A tubular Ø4 contact pin is pushed into a plastic connector body from behind and must lock there with a click. This spring part, carried on the pin, does the locking. Datum: the front shoulder of the pin's rear bead; distances run forward.

- Pin: the part sits between two beads 10.6 mm apart, Ø5.7 behind (Ø5.0 at its front shoulder) and Ø4.7 in front.
- Body: a Ø5.0 guide from 0.35 to 3.7 mm, then a ledge and a Ø6.2 room to 11.5 mm. The part enters through the guide from behind, and its rear end stays there.
- Must lock however the pin is turned, and hold 80 N rearward against the plastic ledge.
- Damp outdoor air, 25 years.
- The maker's dies cannot lance a surface that is curled.
- 2,000,000 a year.

Barbs have to fold in by 0.5 mm and spring out again, so the material is 0.2 mm stainless spring steel 301, stamped and closed in a progressive die. As the die cannot lance in a curl, the sleeve is six-sided, with a flat under each barb. Its corners are bent to an inner radius of 0.8 mm and measure 4.84 mm across, a close fit in the Ø5.0 guide.

Each barb is 5.9 mm long, which keeps the bending strain at 1.5 × 0.2 × 0.5 / 5.9² = 0.43 %. The lanced root will see more and needs testing. Raised by 6.5°, the barbs reach 6 mm across, inside the Ø6.2 room.

Six ends, 1.36 mm wide, stand on the ledge at 80 / (6 × 1.36 × 0.2) = 49 MPa. A 0.9 mm band at the front joins everything. Behind it, 0.3 mm slots part the legs, and the sleeve's seam is a split along one corner.

The model, in CadQuery:

```python
"""Retaining ring. A spring sleeve on the pin: its legs fill the guide, and its lanced barbs stand on the ledge."""

from math import cos, radians, sin, tan
import cadquery as cq

RING_SIDES, RING_IN, RING_T, RING_BEND_R = 6, 2.03, 0.2, 0.8  # curled with a flat under each barb
RING_L, RING_BAND, LEG_GAP, RING_SPLIT = 10.6, 0.9, 0.3, 4  # the split in degrees of a corner
BARB_W, BARB_L, BARB_ANGLE, LANCE_GAP = 1.36, 5.9, 6.5, 0.02
BARB_FLAT = radians(BARB_ANGLE) * (RING_BEND_R + RING_T / 2) + BARB_L

middle, root = RING_IN + RING_T / 2, RING_L - RING_BAND
bend_r = RING_BEND_R + RING_T / 2
bend = [
    (middle + bend_r * (1 - cos(radians(a))), root - bend_r * sin(radians(a)))
    for a in (BARB_ANGLE / 2, BARB_ANGLE)
]
path = (
    cq.Workplane("XZ")
    .moveTo(middle, root)
    .threePointArc(*bend)
    .polarLine(BARB_L, BARB_ANGLE - 90)
)
barb = cq.Workplane("XY", origin=(middle, 0, root)).rect(RING_T, BARB_W).sweep(path)

# Sleeve, split along one corner
bore = (
    cq.Workplane("XY")
    .polygon(RING_SIDES, 2 * RING_IN, circumscribed=True)
    .extrude(RING_L)
    .edges("|Z")
    .fillet(RING_BEND_R)
)
bend_centre = (RING_IN - RING_BEND_R) / cos(radians(30))
split = (
    cq.Workplane("XY")
    .polyline(
        [(bend_centre, 0)]
        + [(bend_centre + 2, hand * 2 * tan(radians(RING_SPLIT / 2))) for hand in (-1, 1)]
    )
    .close()
    .extrude(RING_L)
    .rotate((0, 0, 0), (0, 0, 1), 150)
)
ring = (
    cq.Workplane("XY")
    .polygon(RING_SIDES, 2 * (RING_IN + RING_T), circumscribed=True)
    .extrude(RING_L)
    .edges("|Z")
    .fillet(RING_BEND_R + RING_T)
    .cut(bore)
    .cut(split)
)

# Slots part the legs
slots = (
    cq.Workplane("XY")
    .polarArray(middle, 0, 360, RING_SIDES)
    .rect(2 * RING_T, LEG_GAP)
    .extrude(root)
)
ring = ring.cut(slots)

# Barbs and the windows that they leave
windows = (
    cq.Workplane("XY")
    .workplane(offset=root)
    .polarArray(middle, 0, 360, RING_SIDES)
    .rect(2 * RING_T, BARB_W + 2 * LANCE_GAP)
    .extrude(-BARB_FLAT - LANCE_GAP)
)
ring = ring.cut(windows)
for i in range(RING_SIDES):
    ring = ring.union(barb.rotate((0, 0, 0), (0, 0, 1), i * 360 / RING_SIDES))

result = ring
```
